Two upright plates, 24 mm apart inside, form the chassis of a small indoor walking robot. We need 400 a year of the piece that joins them at the top and carries the head, about 9 g, glued on a flat deck 22 mm above the crankshaft's axis. Each plate offers one M2 screw on the centre line, 11 mm above that axis. Two 1.2 mm pins, held in 1.3 mm holes in the plates, cross the space 6.3 mm to each side, at 11.8 mm height. Tubes 3 mm thick turn on them, from 0.25 mm behind the front plate to 1.25 mm short of the rear one. The head must not tip sideways when a child pulls the cell out of its side.

One screw in each plate would let the head swing about the screws, so the two pins have to help. I bend a strip of 1 mm PVC into a bridge with a foot against each plate, and widen the rear foot to 17.6 mm so that both pins pass through it. Their holes are 1.4 mm, which gives the foot 0.1 mm of play on the pins, and the pins have another 0.05 mm in the plates. Together, 0.15 mm at a 6.3 mm radius allows about 1.4 degrees of tilt each way.

This fits only at the rear, where the turning tubes stop 1.25 mm short of the plate and the foot takes 1 mm. Everywhere else the strip is 8 mm wide, and its edges clear the tubes by 0.8 mm.

The T-shaped blank is cut on a steel-rule die and bent hot over a form at 1 mm inside radius. The holes are drilled afterwards from each end, so that errors in the bends don't move them.

CAD program (FreeCAD, mm):

```python
"""Bridge. Spans the plates at the top and carries the head; its rear foot is a yoke on the inner pins."""

import FreeCAD as App
import Part
from FreeCAD import Vector

SHEET = 1
BEND_R = 1
CLEAR_HOLE = 2.2
PLATE_TOP = 14
PLATE_GAP = 24
DEPTH = PLATE_GAP + 2 * SHEET
PIN_Z = 11.8
INNER_X = 6.3
TOP_SCREW_Z = 11
BRIDGE_W, BRIDGE_TOP, BRIDGE_FOOT = 8, 22, 8
YOKE_W, YOKE_HOLE = 17.6, 1.4
OUTSIDE = (SHEET, DEPTH - SHEET)
INSIDE = (2 * SHEET, DEPTH - 2 * SHEET)


def side_view(x):
    """The edge of a bent strip, parallel to the YZ plane, with sharp corners."""
    corners = [
        (OUTSIDE[0], BRIDGE_FOOT),
        (OUTSIDE[0], BRIDGE_TOP),
        (OUTSIDE[1], BRIDGE_TOP),
        (OUTSIDE[1], BRIDGE_FOOT),
        (INSIDE[1], BRIDGE_FOOT),
        (INSIDE[1], BRIDGE_TOP - SHEET),
        (INSIDE[0], BRIDGE_TOP - SHEET),
        (INSIDE[0], BRIDGE_FOOT),
    ]
    points = [Vector(x, y, z) for y, z in corners]
    return Part.Face(Part.makePolygon(points + points[:1]))


def bend(strip, z, radius):
    """Round the edges that run across the strip at height z."""
    edges = [
        e for e in strip.Edges
        if abs(e.CenterOfMass.x) < 1e-4 and abs(e.CenterOfMass.z - z) < 1e-4
    ]
    return strip.makeFillet(radius, edges)


def hole(x, z, diameter):
    """A drill along y, through the full depth."""
    return Part.makeCylinder(diameter / 2, DEPTH, Vector(x, 0, z), Vector(0, 1, 0))


part = side_view(-BRIDGE_W / 2).extrude(Vector(BRIDGE_W, 0, 0))
part = bend(part, BRIDGE_TOP, BEND_R + SHEET)
part = bend(part, BRIDGE_TOP - SHEET, BEND_R)

yoke = Part.makeBox(
    YOKE_W, SHEET, PLATE_TOP - BRIDGE_FOOT,
    Vector(-YOKE_W / 2, DEPTH - 2 * SHEET, BRIDGE_FOOT),
)
part = part.fuse(yoke).removeSplitter()

part = part.cut([
    hole(0, TOP_SCREW_Z, CLEAR_HOLE),
    hole(-INNER_X, PIN_Z, YOKE_HOLE),
    hole(INNER_X, PIN_Z, YOKE_HOLE),
])

result = part
Part.show(result)
```
